This tray carries a robot's controls over its front castors and takes the heat of two servo drives of about 1 kW each. Positions are x, y in mm from the robot's middle, front at −x. It rests on two steel boxes with M4 threads at (−276, ±284) and (−384, ±190); M8 screw tips come level with their tops at x −376 and −296, y ±204 and ±284. M4 screws hold the drives at (−314 ± 40, ±168 ± 81), a circuit board at (−346 ± 54, ±69), a scanner at (−449, ±47), and two small units at (−312 ± 44, ±320). Keep clear of a bulkhead at x −254, sensors that reach x −270 in its middle, two posts at (−416, ±191), 30 wide, and a round cover of 510 radius, flat across the front at x −488. 300 a year.

Heat and threads decide this plate. Aluminium 6061 at 6.35 thick spreads the drives' heat over the whole tray and onto the boxes, and gives M4 screws a full thread without nuts, which nobody could hold underneath.

It is one flat laser-cut piece; the small holes are drilled and tapped in a jig. Flatness matters, since the drives lose most of their heat where they touch.

The outline follows the neighbours. The rear edge stops at x −262, 8 from the bulkhead, with a notch to −284 for the sensors and their leads. The front edge steps back from −408 to −388 beside the posts, and the outer corners stay within a radius of 503. A tongue 110 wide runs out to −479 under the scanner, so that no separate bracket is needed.

Eight 10 mm holes lie over the M8 screws, so a tip that stands slightly proud cannot lift the plate off its seats.

The part in build123d (millimetres):

```python
"""Electrics plate."""

from build123d import *

def corners(x, y, centre=(0, 0)):
    return [(centre[0] + sx * x, centre[1] + sy * y) for sx in (-1, 1) for sy in (-1, 1)]


PLATE = 6.35
CLEAR = {3: 3.4, 4: 4.5, 5: 5.5, 6: 6.6, 8: 9, 10: 11}
SIDES = (-1, 1)  # left, right
CASTOR_X = 336
CASTOR_Y = 244
CASTOR_BOLTS = 40
CASTORS = corners(CASTOR_X, CASTOR_Y)
CASTOR_SCREWS = [at for centre in CASTORS for at in corners(CASTOR_BOLTS, CASTOR_BOLTS, centre)]
BOX_SCREWS = [(-60, 40), (48, -54)]
TRAY_X = (-262, -408)
TRAY_HALF = 345
TRAY_SCREWS = [(-CASTOR_X - x, side * (CASTOR_Y + y)) for side in SIDES for x, y in BOX_SCREWS]
DRIVES = [(-314, side * 168) for side in SIDES]
DRIVE_HOLES = corners(40, 81)
CONTROL_AT = (-346, 0)
BOARD_HOLES = corners(54, 69)
SCANNER_AT = (-449, 0)
SCANNER_HOLES = [(0, -47), (0, 47)]
SAFETY_AT = (-312, -320)
RADIO_AT = (-312, 320)
UNIT_HOLES = [(-44, 0), (44, 0)]  # the ears of the two small units


def boss(d, z0, z1, at=((0, 0),), on=Plane.XY, mode=Mode.ADD):
    with BuildSketch(on.offset(z0)) as circles:
        with Locations(*at):
            Circle(d / 2)
    extrude(circles.sketch, amount=z1 - z0, mode=mode)


def hole(d, z0, z1, at=((0, 0),), on=Plane.XY):
    boss(d, z0, z1, at, on, Mode.SUBTRACT)


def outline(points, on=Plane.XY):
    """A sketch through (x, y) or (x, y, corner radius)."""
    with BuildSketch(on) as sketch:
        Polygon(*[p[:2] for p in points], align=None)
        for x, y, radius in (p for p in points if len(p) == 3):
            fillet(sketch.vertices().sort_by_distance((x, y, 0))[0], radius)
    return sketch.sketch


def around(centre, offsets):
    return [(centre[0] + x, centre[1] + y) for x, y in offsets]


UNIT_SCREWS = [at for centre in DRIVES for at in around(centre, DRIVE_HOLES)] + around(SCANNER_AT, SCANNER_HOLES) + around(SAFETY_AT, UNIT_HOLES) + around(RADIO_AT, UNIT_HOLES)
CONTROL_POSTS = around(CONTROL_AT, BOARD_HOLES)

back, front = TRAY_X
half = [(back - 22, 50, 6), (back, 50, 6), (back, TRAY_HALF, 6), (-366, TRAY_HALF, 6), (-388, 296, 20), (-388, 222, 20), (front, 186, 10), (front, 55, 8), (SCANNER_AT[0] - 30, 55, 8)]
with BuildPart() as plate:
    extrude(outline(half + [(x, -y, r) for x, y, r in half[::-1]]), amount=PLATE)
    hole(CLEAR[5], 0, PLATE, TRAY_SCREWS)
    hole(CLEAR[8] + 1, 0, PLATE, CASTOR_SCREWS[:8])  # over the screws' tips
    hole(4, 0, PLATE, UNIT_SCREWS + CONTROL_POSTS)

result = plate.part
```
